- Job: tie the two side plates of a wheel fork together at the front, close under the top plate, so that they don't lean when the vehicle corners.
- Datum: the wheel's axle, at mid-width.
- Side plates: inner faces 216 apart, front edges 105 ahead of the axle. Top plate: underside 188 above the axle. All three are structural steel.
- Wheel: 270 diameter, turning between the side plates; keep at least 10 clear of it.
- Once the fork is together, M12 threads are tapped down through the top plate at 101.2 to each side and 80.7 ahead, and at 80.7 to each side and 101.2 ahead. The tap needs 10 of free depth below the plate.
- Painted with the fork; used indoors.
- 300 a year.

A plain bar of plate does this: S355, like its neighbours, laser-cut 216 × 63 mm from 20 mm sheet. It fills the gap between the side plates and lies flush with their front edges.

Depth is what helps. At 63 mm the side plates' free length above the axle falls from 188 to 125 mm. The web's lower inner edge is then 85 mm ahead of the axle and 125 above it, which is 151 mm away: 16 mm clear of the tread.

The taps would run into the web's top edge, so four pockets of 14 mm, 10 deep, are cut there before welding. The two nearer the middle lie so far forward that they break out through the front face.

The part in CadQuery (millimetres):

```python
"""Front web. The origin is the middle of its rear face, 85 ahead of the axle and 156.5 above it; y points up and z ahead."""

from math import cos, radians, sin
import cadquery as cq


def polar(radius, angle):
    return radius * cos(radians(angle)), radius * sin(radians(angle))


def circle_of(pcd, count, start=0):
    return [polar(pcd / 2, start + 360 * k / count) for k in range(count)]


ring_pcd = 259
ring_places = 28
ring_holes = circle_of(ring_pcd, ring_places)[1:]
fork_gap = 216
cheek_r = 105
web_h, web_t = 63, 20
runout_d, runout_depth = 14, 10  # pockets that give the M12 tap its free depth under the top plate


def web_runouts():
    """The places on the web's top edge that lie under an M12 thread."""
    return [(x, y - cheek_r + web_t) for x, y in ring_holes
            if cheek_r - web_t - 12 / 2 < y < cheek_r + 12 / 2]


runouts = (
    cq.Workplane("XZ", origin=(0, web_h / 2, 0))
    .pushPoints(web_runouts())
    .circle(runout_d / 2)
    .extrude(runout_depth)
)

web = (
    cq.Workplane("XY")
    .box(fork_gap, web_h, web_t, centered=(True, True, False))
    .cut(runouts)
)

result = web
```
